A field robot's battery sits in a metal tray and is pressed down by a strap. Something soft has to lie between them. The datum is the middle of the tray's floor.

1. Tray: 87 x 245 mm inside, with bends of 1.5 mm radius round the floor.
2. Two screw heads stand on the floor at 70 mm to each side of the middle along the tray. They are 7.6 mm across and 2.2 mm high, and must not touch the battery.
3. Battery: 86 x 244 mm, 5.2 kg, with a 2 mm chamfer round its base.
4. The strap brings the battery's underside to 3 mm above the floor, and the piece must still push back there.
5. Vibration, damp and some rain.
6. Ten a year.

The battery's resting height decides the thickness. Foam of 4 mm is squeezed by 1 mm when the strap is tight, so it keeps pressing the pack upward and takes up small errors in height. At 3 mm the battery still clears the screw heads by 0.8 mm.

The outline is 80 x 238 mm. That keeps the pad off the bends round the floor, and inside the flat part of the battery's base, so its edge isn't pinched. The corners have a radius of 10 mm.

Two 12 mm holes, 140 mm apart, leave 2.2 mm round each screw head.

It is a flat shape with three outlines, so the laser cuts it from sheet without any tool. The battery's 51 N spreads over about 190 cm², or 2.7 kPa. The foam must push back harder than that at 1 mm of squeeze, a quarter of its thickness, or the pack sinks by its weight alone and the strap goes slack. A soft closed-cell EPDM foam does so, and it doesn't soak up rain.

The part in build123d (millimetres):

```python
"""Battery pad."""

from build123d import *

DECK_RAILS_X = (-265, 238, 346)
BATTERY_X, BATTERY = (DECK_RAILS_X[1] + DECK_RAILS_X[2]) / 2, (86, 244, 162)
TRAY_SCREWS = 140
PAD_T = 4


def holes(d, *points):
    """Round holes in the sketch that is being drawn."""
    add([Face(Wire.make_circle(d / 2)).moved(Pos(*p)) for p in points], mode=Mode.SUBTRACT)


TRAY_HOLES = [(BATTERY_X, k * TRAY_SCREWS / 2) for k in (-1, 1)]

with BuildPart() as pad:
    with BuildSketch():
        RectangleRounded(BATTERY[0] - 6, BATTERY[1] - 6, 10)
        holes(12, *[(0, y) for _, y in TRAY_HOLES])
    extrude(amount=PAD_T)

result = pad.part
```
